- This part sits inside a left-hinged kiosk door and guides the stay that holds the door open.
- Datum: u from the hinge line along the door, v inward from the door's outer face, height from the top of the sill. The hinge axis is at v = -12.
- Door: 1.9 mm sheet, 760 to 960 wide, swinging 0 to 135 degrees. This part is welded to its inner face.
- Stay: an arm 370 long, pivoting on the sill at u = 215, v = 80 (door shut).
- Arm's end: an upright 12 mm pin, which travels along the door at v = 58. Above it is a collar, 15.9 across and 6 high, with its underside at 14.
- The collar must slide on this part and drop in by its own weight near 135 degrees.
- The pivot is a rivet with a 22.2 mm head, its top at 10.4. It is put in from above with the door shut.
- Load: 1.9 kN along the door, from a 150 N push on the open leaf.
- Outdoors, behind a seal. 720 a year.

The arm's geometry sets the slot. With the door shut the pin stands 584 mm from the hinge; at 135 degrees it stands at 153. A slot 12.3 wide runs over that travel and ends in a round hole of 16.4 at u = 155. There the collar loses its support, drops in and holds the door at about 133 degrees.

The rail is an angle, laser cut and folded from 3.04 mm S235. Its upright leg lies on the door. Its shelf has the top at 14, where the collar slides, and the underside at 11, which clears the rivet head by about 0.6 mm.

When the 1.9 kN load pushes the door shut, the collar bears only on the two shoulders beside the slot's mouth. That is (15.9 - 12.3) x 3.04 = 11 mm², or about 174 MPa. S235 yields at 235 MPa, so plain steel is enough, though the corners may bed in a little.

A 23.2 mm cut-out at the pivot breaks through the shelf's edge and lets the rivet in from above. The rail is 545 long, so one size fits every door width.

CAD program (CadQuery, mm):

```python
"""Stay rail left. x is u, from the hinge line; y is v, from the door's outer face; z = 0 is the top of the shelf, 14 above the sill. The pin's collar rides on it, drops into the round end of the slot and holds the door open."""

from math import cos, radians, sin, sqrt
import cadquery as cq

SKIN_T = 1.9
FRAME_T = 3.04
DOOR_SWING = 135
HINGE_OUT = 12
STAY_PIVOT_U = 215
STAY_PIVOT_V = 80
STAY_SLOT_V = 58
STAY_L = 370
STAY_RAIL_U = (60, 605)
STAY_PIN_D = 12
STAY_COLLAR = (15.875, 6)
STAY_HEAD = (22.225, 3)


def stay_reach(angle):
    """How far from the hinge the stay's pin stands in its rail when the door is open by an angle."""
    c, s, deep = cos(radians(angle)), sin(radians(angle)), STAY_PIVOT_V + HINGE_OUT
    across = STAY_PIVOT_U * s + deep * c - STAY_SLOT_V - HINGE_OUT
    return STAY_PIVOT_U * c - deep * s + sqrt(STAY_L**2 - across**2)


def stay_catch():
    """How far from the hinge the hole lies into which the pin's collar drops."""
    return stay_reach(DOOR_SWING) + (STAY_COLLAR[0] + 0.5 - STAY_PIN_D) / 2


near, far = stay_catch() - STAY_PIN_D / 2, stay_reach(0) + STAY_PIN_D
middle = sum(STAY_RAIL_U) / 2

# the bent sheet
part = (
    cq.Workplane("YZ", origin=(STAY_RAIL_U[0], 0, 0))
    .polyline([
        (SKIN_T, 30),
        (SKIN_T, -FRAME_T),
        (STAY_SLOT_V + 24, -FRAME_T),
        (STAY_SLOT_V + 24, 0),
        (SKIN_T + FRAME_T, 0),
        (SKIN_T + FRAME_T, 30),
    ])
    .close()
    .extrude(STAY_RAIL_U[1] - STAY_RAIL_U[0])
    .edges(cq.selectors.NearestToPointSelector((middle, SKIN_T + FRAME_T, 0)))
    .fillet(FRAME_T)
    .edges(cq.selectors.NearestToPointSelector((middle, SKIN_T, -FRAME_T)))
    .fillet(2 * FRAME_T)
)

# the slot and its holes
part = (
    part.copyWorkplane(cq.Workplane("XY", origin=(0, 0, -FRAME_T)))
    .pushPoints([((near + far) / 2, STAY_SLOT_V)])
    .slot2D(far - near, STAY_PIN_D + 0.3)
    .cutBlind(FRAME_T)
    .pushPoints([(stay_catch(), STAY_SLOT_V)])
    .circle((STAY_COLLAR[0] + 0.5) / 2)
    .cutBlind(FRAME_T)
    .pushPoints([(STAY_PIVOT_U, STAY_PIVOT_V)])  # the rivet goes in here
    .circle((STAY_HEAD[0] + 1) / 2)
    .cutBlind(FRAME_T)
)

result = part
```
